- Joins two circuit boards at right angles in a motor drive, carrying supply and signals.
- Mating header: two rows of twelve pins, 0.5 mm square and 4 mm long, at 2 mm pitch both ways.
- The header's face ends up 4.8 mm from this part's board. The board must come to rest on its posts, never on this connector.
- Board: 1.6 mm thick, with 0.8 mm holes in the same pattern.
- The boards are pushed together by hand, in sight, and the pins may arrive a few tenths of a millimetre off.
- At most 3 A of motor current, shared by four pins each way.
- One in each drive, 5,000 a year.

Height comes first: at 4.3 mm the body stops 0.5 mm short of the header's face, so the posts always carry the board. The pins then enter by 3.5 mm, and their holes are 4 mm deep, so they don't bottom either.

Each 0.55 mm hole opens in a square funnel, 1.4 mm wide at the mouth. It catches a pin that is up to 0.45 mm off, and still leaves 0.6 mm of plastic between neighbours at the face.

The body is 4 × 24.4 mm: one pitch for each pin both ways, and 0.4 mm over in length. Twenty-four solder tails of 0.6 mm reach 2.8 mm down, 1.2 mm past the board, for a sound joint. Shared by four pins, the motor supply puts 0.75 A on each. PA6 moulds such fine holes well; the part is bought.

The model, in build123d:

```python
"""Link socket."""

from build123d import *

PIN_OUT = 2.8  # a connector's pins reach so far below its seat
LINK_POLES = 12
LINK_PITCH = 2
LINK_SOCKET_H = 4.3
LINK_PIN_L = 4
BASE = (Align.CENTER, Align.CENTER, Align.MIN)
HANG = (Align.CENTER, Align.CENTER, Align.MAX)


def row(count, pitch):
    return [(k - (count - 1) / 2) * pitch for k in range(count)]


def level(z):
    return Plane.XY.offset(z)


LINK_PINS = [(u, v) for v in row(LINK_POLES, LINK_PITCH) for u in row(2, LINK_PITCH)]

with BuildPart() as socket:
    Box(2 * LINK_PITCH, LINK_POLES * LINK_PITCH + 0.4, LINK_SOCKET_H, align=BASE)
    with Locations(*[(u, v, LINK_SOCKET_H) for u, v in LINK_PINS]):
        Box(0.55, 0.55, LINK_PIN_L, align=HANG, mode=Mode.SUBTRACT)
    with BuildSketch(level(LINK_SOCKET_H)), Locations(*LINK_PINS):
        Rectangle(1.4, 1.4)
    extrude(amount=-0.5, taper=45, mode=Mode.SUBTRACT)
    with Locations(*LINK_PINS):
        Cylinder(0.3, PIN_OUT, align=HANG)

result = socket.part
```
